On one side of a painting robot's wrist fork a flat lead winds like a clock spring, so that the hand can tilt. It needs a lid that keeps air at up to 1 kPa in and paint out.

Datum: the tilt axis on the fork's side face; u toward the gun, v across.

- The face is 100 wide, round about the axis with radius 50, and ends at u = −162 with corners of 28.
- M3 threads, 8 deep, at (−155, 0), (−58, ±43) and (31.5, ±31.5).
- The wound lead fills a radius of 38 about the axis and stands up to 20.5 off the face.
- Its coupling lies beside it in a clip, from u = −84 to −34 and v = −35.5 to −18.5, up to 17.1 off the face.
- A gasket, 0.8 thick when tightened, lies on the face. The lid on the fork's other side takes the same one, and has a boss for a hose clip at (−32, −43).
- The lid meets knocks and is wiped down daily; hoses swing past it.
- 120 are made a year.

A lid that is knocked and still has to seal wants a stiff, flat rim. I mill it from 6061-T6 plate in two set-ups: the outside with its 5 mm rounded edge, then the pocket.

It is 24 high with a 3 mm roof, so with the gasket there are 21.8 mm inside, 1.3 more than the lead needs. The side walls are 3 mm as well.

Bosses of 9 mm carry the screws down to the rim. The two near the gun stand 44.5 mm from the axis, so their inner sides are at 40 and clear the 38 mm coil. The two at v = −43 reach in to −38.5, 3 mm from the coupling's clip. Each hole has a 6 mm counterbore, 10 deep. The heads then lie below the surface, where no hose catches, and an M3 × 20 screw reaches 5 mm into the fork. A sixth boss, at (−32, −43), has no hole.

CAD program (CadQuery, mm):

```python
"""Cable cover. x is u and y is v; z = 0 is the rim, which the gasket holds 0.8 off the fork's face."""

import math
import cadquery as cq

FOREARM = 650  # from the elbow's axis to the tilt axis, measured along the forearm
CLEAR = {3: 3.4, 4: 4.5, 5: 5.5, 6: 6.6, 8: 9, 10: 11, 12: 13.5}


def ring(d, count, start=0, at=(0, 0)):
    turns = [math.radians(start + 360 * k / count) for k in range(count)]
    return [(at[0] + d / 2 * math.cos(t), at[1] + d / 2 * math.sin(t)) for t in turns]


FORK_FROM = 488
FORK_H = 100
FORK_R = 28
CABLE_COVER_H, SIDE_WALL, SIDE_EDGE, SIDE_BOSS = 24, 3, 5, 9
SIDE_SCREWS = [(FORK_FROM + 7 - FOREARM, 0), (-58, 43), (-58, -43), *ring(89, 1, 45), *ring(89, 1, -45)]
COVER_CLIP = (-32, -43)  # a hose clip's thread in the other side's lid, which is 34 high; this lid has only the boss, since both take the same gasket
SIDE_BOSSES = SIDE_SCREWS + [COVER_CLIP]


def fork_outline(inset):
    """The side of the fork, about the tilt axis."""
    r, rear = FORK_H / 2 - inset, FORK_FROM - FOREARM + inset
    corner = FORK_R - inset
    return (
        cq.Workplane("XY")
        .moveTo(0, r)
        .lineTo(rear + corner, r)
        .tangentArcPoint((rear, r - corner), relative=False)
        .lineTo(rear, corner - r)
        .tangentArcPoint((rear + corner, -r), relative=False)
        .lineTo(0, -r)
        .threePointArc((r, 0), (0, r))
        .close()
    )


def at_boss(vertex):
    return min(math.dist((vertex.X, vertex.Y), p) for p in SIDE_BOSSES) < SIDE_BOSS / 2 + 0.1


def side_pocket():
    return (
        cq.Sketch()
        .face(fork_outline(SIDE_WALL).val())
        .push(SIDE_BOSSES)
        .circle(SIDE_BOSS / 2, mode="s")
        .reset()
        .clean()
        .vertices()
        .filter(at_boss)
        .fillet(3.5)
        .reset()
    )


def side_cover(height):
    pocket = cq.Workplane("XY").placeSketch(side_pocket()).extrude(height - SIDE_WALL)
    return (
        fork_outline(0)
        .extrude(height)
        .faces(">Z")
        .edges()
        .fillet(SIDE_EDGE)
        .cut(pocket)
        .faces(">Z")
        .workplane(origin=(0, 0, 0))
        .pushPoints(SIDE_SCREWS)
        .cboreHole(CLEAR[3], 6, 10)
    )


result = side_cover(CABLE_COVER_H)
```
